This member closes the front or the rear of a router's flat bed frame; one piece must serve both places. We need 300 a year.

Datum: middle of the outer face's lower edge, x along the member, z up.
- Two side members, hollow, 80 wide and 160 high with a 3 mm wall and ends mitred at 45°, meet it at right angles, flush above and below. The frame is 1260 over their outer faces.
- A sheet apron is fixed to the outer face with M5 screws at x = ±190 and ±560, z = 13.
- Up to two 5 mm control leads cross from the outer to the inner face at x = -500, z = 90.

At the rear, a drive screw can push at mid-length with up to 2.4 kN, square to the member and level. Its axis lies at z = -55, and a pad welded under the member takes the push. The frame is heated and milled after joining. Wood dust, indoors.

The side members fix the section's outside, so I use the same 160 x 80 mm tube in S235 with a 3 mm wall. Both ends are mitred at 45°: 1260 mm long outside, 1100 mm inside. The mitre joins wall to wall all round and leaves no open tube end for dust.

If the member took the whole 2.4 kN at mid-span, the moment over 1100 mm would be 660 N m. With a section modulus of about 39,800 mm³ that is 17 MPa. The push acts 135 mm below the tube's axis; if the member took all that twist too, 324 N m with half to each end, it would add a shear of 2 MPa. So 3 mm is ample.

The outer wall gets four 7 mm holes for M5 rivet nuts, because 3 mm is thin for a thread and nobody can reach a nut inside. For the leads, a 25 mm hole goes through each wall, large enough for a rubber grommet. The tube is sawn, drilled, welded into the frame and painted with it.

CAD program (CadQuery, mm):

```python
"""Bed end. The origin is the middle of the tube; the brief's datum lies at (0, -40, -80)."""

import cadquery as cq

RIVET_NUT = {5: 7}  # hole
FRAME_W = 1260
TUBE = 80
TUBE_WALL = 3
BED_Z = 600
BED_H = 160
BED_WIRE_X, BED_WIRE_Z = -500, 690
APRON_SCREW_Z = 613
APRON_SCREW_XS = (-560, -190, 190, 560)
WIRE_HOLE = 25

BED_WIRE_HOLES = (
    cq.Workplane("XZ")
    .center(BED_WIRE_X, BED_WIRE_Z - BED_Z - BED_H / 2)
    .circle(WIRE_HOLE / 2)
    .extrude(TUBE / 2, both=True)
)
BED_END_HOLES = (
    cq.Workplane("XZ", origin=(0, -TUBE / 2, 0))
    .pushPoints([(x, APRON_SCREW_Z - BED_Z - BED_H / 2) for x in APRON_SCREW_XS])
    .circle(RIVET_NUT[5] / 2)
    .extrude(-TUBE_WALL)
)


def box_tube(w, h, wall, length):
    """Cold-formed hollow section, centred on the plane."""
    bore = cq.Workplane().box(length, w - 2 * wall, h - 2 * wall).edges("|X").fillet(wall)
    return cq.Workplane().box(length, w, h).edges("|X").fillet(2 * wall).cut(bore)


def bed_tube(length, *holes):
    front, back = length / 2 + TUBE / 2, length / 2 - 3 * TUBE / 2
    mitre = (
        cq.Workplane("XY")
        .polyline([(-front, -TUBE), (front, -TUBE), (back, TUBE), (-back, TUBE)])
        .close()
        .extrude(BED_H, both=True)
    )
    tube = box_tube(TUBE, BED_H, TUBE_WALL, length).intersect(mitre)
    for h in holes:
        tube = tube.cut(h)
    return tube


result = bed_tube(FRAME_W, BED_END_HOLES, BED_WIRE_HOLES)
```
